- Upright at the inner end of a folding spray-boom wing, between its two rails.
- Both rails are 25 mm square steel tube. The upper one is level. The lower one rises toward the tip by 32 mm in 1,040 mm.
- On the post's middle line, 12.5 mm from the wing's inner end, the gap between the rails is 116.6 mm.
- A hinge tube, 20 mm in diameter, is welded along its rear side, with its axis 22.5 mm behind the post's middle.
- With the wing spread, the post's inner face rests on a matching post of the fixed boom. A forward push on the tip, 1,028 mm from the hinge, presses it there. The wing's catch gives way only rearward, at 40 to 70 N, so the stop must bear as much forward push as the rails do: 350 N.
- 40 a year, in spray and rain.

The post is both a strut and the wing's stop. The push on the tip bears at most 32 mm from the hinge axis, where the flat of the inner face ends at the tube's 3 mm corner, so 350 N × 1,028/32 gives about 11 kN on the far edge. Carried by one 1.5 mm wall over the post's height, that is some 64 MPa, against a yield of 355 MPa.

The post's rear wall doesn't bear it. The hinge tube pulls back with the same 11 kN, 10 mm off that wall, which makes 112 N m over 116.6 mm of height. The wall's two edges, 23.5 mm apart, hold against this with 41 N per mm. From there it is 5.75 mm to the side of a weld 12 mm wide, so the wall sees 41 × 5.75 × 6/1.5² = 630 MPa and yields. As drawn, the post misses the 350 N. Its wall must be 3 mm thick: even with that tube's 6 mm corners, which raise the pull to 12.4 kN, the same sum gives some 160 MPa.

The post is drawn in the rails' own tube size, 25 × 25 × 1.5 mm in S355; the 3 mm tube has the same outside. Its sides then lie flush with the rails, the hinge tube touches it along a straight line for welding, and the inner face is flat for the stop.

It is sawn from stock. The top is cut square to the level rail. The foot is mitred by 1.8° to follow the rising one, since a square cut would leave a wedge of 0.8 mm under the weld. The post has no holes.

CAD program (OpenSCAD, mm):

```openscad
// Wing root post, drawn lying: x runs down from its top at x = 0 to its foot, and z points to the wing's tip.

$fn = 96;

BOOM_H = 175;
BOOM_TUBE = 25;
BOOM_WALL = 1.5;
WING_L = 1040;
WING_TAPER = 32;
WING_STEP = 4;
WING_H = BOOM_H - 2 * WING_STEP;
WING_SLOPE = atan2(WING_TAPER, WING_L);
WING_POST_ROOT = BOOM_TUBE / 2;

// On its middle line, from the top rail down to the rising one.
function wing_post_length(post) =
    WING_H - 1.5 * BOOM_TUBE - BOOM_TUBE / 2 / cos(WING_SLOPE) - post * WING_TAPER / WING_L;

module rounded_rectangle(w, h, r) {
    offset(r = r)
        square([w - 2 * r, h - 2 * r], center = true);
}

// Hollow section along X with corners of two walls' radius.
module box_tube(w, h, wall, start, end) {
    translate([start, 0, 0])
        rotate([90, 0, 90])
            linear_extrude(height = end - start)
                difference() {
                    rounded_rectangle(w, h, 2 * wall);
                    rounded_rectangle(w - 2 * wall, h - 2 * wall, wall);
                }
}

module boom_tube(start, end) {
    box_tube(BOOM_TUBE, BOOM_TUBE, BOOM_WALL, start, end);
}

length = wing_post_length(WING_POST_ROOT);

difference() {
    boom_tube(0, length + BOOM_TUBE);
    // The foot is cut to the slope of the rising rail.
    translate([length, 0, 0])
        rotate([0, -WING_SLOPE, 0])
            translate([0, -BOOM_TUBE, -BOOM_TUBE])
                cube(2 * BOOM_TUBE);
}
```
